Two clamps hold a rotary table still during a cut. The operator tightens each with a lever like this, by hand, and needs at least 6.4 Nm on the clamp's bolt from a push of 150 N.

The bolt stands upright, 85 mm from the axis of the table, which is 150 mm across. Its head is 14 mm in diameter, with an M8 thread right across it at mid-height. The lever may enter from either side and must not stick out of the other. Tightening takes up to 60 degrees of swing.

Keep within 60 mm of the bolt's axis, as other parts of the machine stand beyond. Overhanging work may pass 7.3 mm above the axis of the cross thread. Coolant, chips and oily hands are normal. With two on each table and 1,500 tables a year, we need 3,000.

To get 6.4 Nm from 150 N, the hand must push about 43 mm from the bolt's axis. The lever is a straight 8 mm rod with a 13 mm ball centred at that distance. The ball gives a rounded grip and still passes 0.8 mm below overhanging work. It meets the table's edge 109 degrees either side of straight out, 219 degrees in all. But the bolt may draw tight at any angle, and its head offers only two entries, 180 degrees apart. So only 219 - 180 = 39 degrees of swing are sure, 21 short of the 60. Where neither side leaves 60 degrees, a 0.1 mm shim must go under the bolt's head before the lever is fitted. On the 1.25 mm pitch it shifts the tight position by 29 degrees, which frees one side, and the ball still passes 0.7 mm below the work.

The rod is weakest at its thread, where it leaves the head. There the push bends it with 150 N x 36 mm = 5.4 Nm. On its 6.47 mm core that is 203 MPa, about half this steel's yield strength.

The thread is 10 mm long, so it ends 4 mm inside the far side of the head. It is screwed home on its run-out, which jams it tight.

Rod and ball are turned in one piece from free-cutting steel bar, then tumbled and chromed against coolant.

The model, in CadQuery:

```python
"""Clamp lever. Screwed home on its thread's run-out, into whichever side of the bolt's head leaves it room to swing.

The lever lies along z, with z = 0 at the surface of the head, 7 mm from the bolt's axis, and the ball toward +z."""

import cadquery as cq

PITCH = {3: 0.5, 4: 0.7, 5: 0.8, 6: 1, 8: 1.25, 10: 1.5, 16: 1}
KNOB_D = 14
LEVER_D = 8
LEVER_L = 43
LEVER_THREAD = 10
BALL_D = 13

reach = LEVER_L - KNOB_D / 2
ball = cq.Workplane("XY", origin=(0, 0, reach)).sphere(BALL_D / 2)
lever = (
    cq.Workplane("XY", origin=(0, 0, -LEVER_THREAD))
    .circle(LEVER_D / 2)
    .extrude(LEVER_THREAD + reach)
    .faces("<Z")
    .edges()
    .chamfer(0.7 * PITCH[LEVER_D])
    .union(ball)
)

result = lever
```
